A pair of ball bearings, 28 mm outside, sits in a housing at the motor end of a screw drive. Something must clamp their outer rings. All depths are from the housing's face.

The bore is 28 H7, and the outer ring lies nominally 3 mm deep. Ring widths vary a little, yet the clamping must never be lost. The inner rings, 17 mm across, turn and must stay free, as must the 16 mm screw that passes through. The housing offers M3 threads on a 27 mm square about the axis, and its face is 36 mm wide there.

In a crash the screws on the carriage's nut can come as near as 4.75 mm to the housing's face, so nothing may stand out farther. The same crash can press the ring outward with about 4.7 kN. We use 600 a year.

To clamp the ring whatever its width, the cap mustn't touch the housing. Its spigot is 3.5 mm long for a ring 3 mm deep, so the plate stands 0.5 mm off and all the screw force goes into the ring. The plate is 4 mm thick and ends 4.5 mm from the housing, inside the limit. For the same reason the four M3 are countersunk.

The crash pulls with about 1.2 kN per screw, and each must be tightened beyond that or the ring comes loose. At 1.2 N m an M3 gives about 2 kN, to which the crash adds little. It acts 5 mm outside the spigot, on a corner some 23 mm wide there: 10,000 / (23 x 4² / 6) = about 160 MPa. C45 steel carries that easily.

The spigot is 27.96 mm across, with a 0.5 mm lead-in. The 23 mm bore leaves a clamping land of 2 mm inside the lead-in and clears the inner rings. The cap is milled from flat bar, 36 mm square, spigot and bore in one set-up, then blackened.

The model, in FreeCAD:

```python
"""Bearing cap. z = 0 is the plate's underside, 0.5 mm off the housing's face (z = -0.5); the spigot points down, into the housing."""

import FreeCAD as App
import Part
from FreeCAD import Vector

SIDES = (1, -1)
CLEARANCE = {3: 3.4, 4: 4.5, 5: 5.5, 6: 6.6}
LEAD_IN = 0.5
FIXED_D = 28
HOUSING_THROAT = 23
CAP_W, CAP_T, CAP_R, SPIGOT_L, SPIGOT_FIT = 36, 4, 3, 3, 0.04
CAP_GAP = 0.5  # the cap stands off its housing, so its spigot clamps the outer rings whatever their width
CAP_SCREW, CAP_SCREW_SQUARE, CAP_SCREW_HEAD = (3, 10), 27, 6.72


def rows(x, ys, z):
    """Holes in two rows along Y, one on each side of the middle."""
    return [Vector(side * x, y, z) for side in SIDES for y in ys]


def spaced(middle, pitch, count):
    return [middle + (k - (count - 1) / 2) * pitch for k in range(count)]


def cap_holes():
    return rows(CAP_SCREW_SQUARE / 2, spaced(0, CAP_SCREW_SQUARE, 2), CAP_T)


def plain_holes(shape, points, d, depth, lead_in):
    for point in points:
        shape = shape.cut(Part.makeCylinder(d / 2, depth, point - Vector(0, 0, depth)))
        shape = shape.cut(Part.makeCone(d / 2, d / 2 + lead_in, lead_in, point - Vector(0, 0, lead_in)))
    return shape


d = CLEARANCE[CAP_SCREW[0]]
spigot_h = SPIGOT_L + CAP_GAP

plate = Part.makeBox(CAP_W, CAP_W, CAP_T, Vector(-CAP_W / 2, -CAP_W / 2, 0))
corners = [e for e in plate.Edges if abs(e.CenterOfMass.z - CAP_T / 2) < 1e-4]
plate = plate.makeFillet(CAP_R, corners)

spigot = Part.makeCylinder((FIXED_D - SPIGOT_FIT) / 2, spigot_h, Vector(0, 0, -spigot_h))
rim = [e for e in spigot.Edges if abs(e.CenterOfMass.z + spigot_h) < 1e-4]
spigot = spigot.makeChamfer(LEAD_IN, rim)

cap = plate.fuse(spigot).removeSplitter()
cap = cap.cut(Part.makeCylinder(HOUSING_THROAT / 2, spigot_h + CAP_T, Vector(0, 0, -spigot_h)))
cap = plain_holes(cap, cap_holes(), d, CAP_T, (CAP_SCREW_HEAD - d) / 2)

result = cap.removeSplitter()
Part.show(result)
```
